A stepper motor with a long lead screw drives the bridge of a pipetting robot to left and right. Design the bracket that holds this motor on the rear beam.

The datum is the screw's axis at the motor's flange. X runs right, along the screw; Z is up.

- The beam's front face is flat and lies 56 mm behind the axis. It has M5 threads at X -22, Z ±17.
- Rails on the beam leave 95 mm free between them, centred on the axis.
- The motor is NEMA 23: 56.4 mm square, 56 mm long toward -X, with a 38.1 mm boss and M4 threads 47.1 mm apart.
- A side frame stands at X -62. The motor must come out through it to the left while the bracket stays in place.
- The bridge comes as near as X 38.

The screw pushes or pulls with 100 N, and the motor's bearings pass this on. It is a dry place at 15 to 30 °C. Quantity: 200 a year.

The bracket joins two faces at right angles, so it is an angle section: 90 x 50 x 8 mm, extruded in 6063-T6 and sawn 64 mm long. Only holes remain to be drilled.

The 90 mm leg carries the motor on its left face, and the motor's screws go in from the right. So the motor can be drawn out to the left, and the bracket keeps its alignment. The thrust bends this leg at its root with 100 x 48 / (64 x 8² / 6) = 7 MPa.

The 50 mm foot points to the left, away from the bridge, and lies behind the motor. Its M5 heads still clear the motor by almost 15 mm. When the screw pushes to the left, the foot tips about its outer edge, 20 mm from the screws, and they take 100 x 56 / 20 / 2 = 140 N each.

The length of 64 mm covers the motor's flange and leaves 15.5 mm to each rail. The boss has a 38.5 mm hole.

The part in CadQuery (millimetres):

```python
"""X bracket, drawn in the robot's coordinates: the brief's datum lies at (-384, 274, 645), and Y runs to the rear."""

import cadquery as cq

SIDES = (-1, 1)
CLEAR = {2: 2.4, 2.5: 2.9, 3: 3.4, 4: 4.5, 5: 5.5, 6: 6.6}
PLATE_T = 8
NEMA = {11: (28, 32, 23, 2.5, 22), 17: (42.3, 40, 31, 3, 22), 23: (56.4, 56, 47.1, 4, 38.1)}  # side, length, hole pitch, thread, boss
BEAM_Y = 330
X_SCREW = (274, 645)
X_MOTOR_X = -384
X_BRACKET_BOLTS = [(X_MOTOR_X - 22, X_SCREW[1] + s * 17) for s in SIDES]


def motor_seat(at, centre, size, thickness):
    """Boss and screw holes for a NEMA motor; at is the face on which the screws bear."""
    _, _, pitch, thread, boss = NEMA[size]
    face = cq.Workplane("YZ", origin=(at, 0, 0)).center(*centre)
    screws = face.rarray(pitch, pitch, 2, 2).circle(CLEAR[thread] / 2).extrude(-thickness)
    return face.circle((int(boss) + 0.5) / 2).extrude(-thickness).union(screws)


x, z = X_MOTOR_X + PLATE_T, X_SCREW[1]
bracket = (
    cq.Workplane("XY", origin=(0, 0, z - 32))
    .polyline([
        (x, BEAM_Y),
        (x - 50, BEAM_Y),
        (x - 50, BEAM_Y - PLATE_T),
        (X_MOTOR_X, BEAM_Y - PLATE_T),
        (X_MOTOR_X, BEAM_Y - 90),
        (x, BEAM_Y - 90),
    ])
    .close()
    .extrude(64)
)
bracket = bracket.cut(motor_seat(x, X_SCREW, 23, PLATE_T))

bolts = (
    cq.Workplane("XZ", origin=(0, BEAM_Y, 0))
    .pushPoints(X_BRACKET_BOLTS)
    .circle(CLEAR[5] / 2)
    .extrude(PLATE_T)
)
bracket = bracket.cut(bolts)

result = bracket
```
